Behind the patient's shoulder a drive turns about a vertical axis. Its base needs an upper cover that also houses the motor beside it and brings in the cables.

Datum: drive axis at the output face, z up. The base's top is at z = -11; its outline is a 110 mm circle joined by tangents to one of 72 mm at (-26, 99). In the middle the bearing's fixed clamp ring, 80 mm across, stands up to z = -7; the output turns above it and is as wide. M3 threads: (48, 0), (4, 66), (-48, 48), (-10, -47).

The motor, 32 mm in diameter, stands at (-26, 90) up to z = 105. Its cables run down beside it, on the side away from the axis.

A conduit fitting with a 35 mm spigot, 15 long, and a 42 mm shoulder arrives from -x at y = 112, z = 42. One cable leaves toward +x at y = 105, z = 34. Both cables need a 14 mm grommet hole. A 16 mm push button must be reachable from above. Cable pull: 60 N. Ten a year.

A flat lid, a tower and a side socket in one piece would need a mould with slides. At ten a year I print it in PA12 and paint it, mostly 2.5 mm thick.

The plate follows the base's outline, with an 81 mm hole round the fixed clamp ring and four 3.4 mm screw holes.

The tower is a rounded slot in plan, 40 by 62 mm, rising to z = 113. One end is concentric with the motor and leaves it 1.5 mm all round; the other, 22 mm further out, is the cable shaft. The button sits in the roof above that shaft, in a 16.2 mm hole.

The conduit's socket is a 42 mm boss bored 35 mm and 19.5 deep, so the spigot seats before it meets the floor. That floor is 3 mm thick and has the first grommet's hole, which takes the cable's pull before it reaches a plug. The second hole is in the tower's opposite wall.

The model, in OpenSCAD:

```openscad
// J1 lid: the drive's upper cover, drawn upside down. z points down here, so the datum's (x, y, z) is (x, -y, -z).

$fn = 96;
eps = 0.01;

CLEAR_3 = 3.4;
WALL = 2.5;  // sintered covers
CONTROL_D = 16;
CONDUIT_BORE = 35;
CASE_D = 80;  // the clamp ring's diameter
SEAT_Z = 11;
DRUM_D = 110;
LEVER_L = 46;
CRANK_L = 20;
COUPLER_L = 90;
TOWER_AT = [CRANK_L - LEVER_L, -COUPLER_L];
TOWER_W = 40;
TOWER_SPAN = 22;
TOWER_H = 113;
TOWER_LOBE = 36;
TOWER_FILLET = 5;
PLUG_WAY = 14;
FITTING_D = 42;

LID_SCREWS = [[48, 0], [4, -66], [-48, -48], [-10, 47]];
TOWER_WAY = [TOWER_AT[0], TOWER_AT[1] - 27];
CONDUIT_SOCKET = [TOWER_AT[0] - TOWER_W, TOWER_AT[1] - TOWER_SPAN, -42];
CONDUIT_FLOOR = TOWER_W / 2 + WALL - 3;
CONDUIT_GROMMET = CONDUIT_SOCKET + [CONDUIT_FLOOR, 0, 0];
TOWER_GROMMET = [TOWER_AT[0] + TOWER_W / 2, TOWER_AT[1] - 15, -34];

// A circle about the origin and a smaller one, with their tangents.
module egg(r, at, small) {
    hull() {
        circle(r);
        translate(at) circle(small);
    }
}

module j1_plan(inset) {
    egg(DRUM_D / 2 - inset, [TOWER_AT[0], TOWER_AT[1] - 9], TOWER_LOBE - inset);
}

// Places its children at both ends of the tower's slot.
module tower_ends() {
    for (y = [0, -TOWER_SPAN])
        translate([TOWER_AT[0], TOWER_AT[1] + y, 0]) children();
}

// The tower, with its closed end rounded.
module tower() {
    hull() {
        tower_ends() {
            translate([0, 0, TOWER_FILLET - TOWER_H])
                cylinder(d = TOWER_W, h = SEAT_Z + TOWER_H - TOWER_FILLET);
            translate([0, 0, TOWER_FILLET - TOWER_H])
                rotate_extrude()
                    translate([TOWER_W / 2 - TOWER_FILLET, 0]) circle(TOWER_FILLET);
        }
    }
}

module tower_hollow() {
    hull()
        tower_ends()
            translate([0, 0, WALL - TOWER_H])
                cylinder(d = TOWER_W - 2 * WALL, h = SEAT_Z + TOWER_H - WALL + eps);
}

// A cylinder that runs from a place along +x.
module along_x(at, d, length) {
    translate(at) rotate([0, 90, 0]) cylinder(d = d, h = length);
}

difference() {
    union() {
        translate([0, 0, SEAT_Z - WALL]) linear_extrude(WALL) j1_plan(0);
        tower();
        along_x(CONDUIT_SOCKET, FITTING_D, TOWER_W - 5);
    }

    tower_hollow();

    // conduit socket and its grommet
    along_x(CONDUIT_SOCKET - [eps, 0, 0], CONDUIT_BORE, CONDUIT_FLOOR + eps);
    along_x(CONDUIT_GROMMET + [3, 0, 0], PLUG_WAY + 4, 10);
    along_x(CONDUIT_GROMMET - [1, 0, 0], PLUG_WAY, 10);

    // tower grommet
    along_x(TOWER_GROMMET - [9, 0, 0], PLUG_WAY, 10);

    // release button
    translate([TOWER_WAY[0], TOWER_WAY[1], -TOWER_H - eps])
        cylinder(d = CONTROL_D + 0.2, h = WALL + 2 * eps);

    // clamp ring
    cylinder(d = CASE_D + 1, h = SEAT_Z + eps);

    // lid screws
    for (hole = LID_SCREWS)
        translate([hole[0], hole[1], SEAT_Z - WALL - eps])
            cylinder(d = CLEAR_3, h = WALL + 2 * eps);
}
```
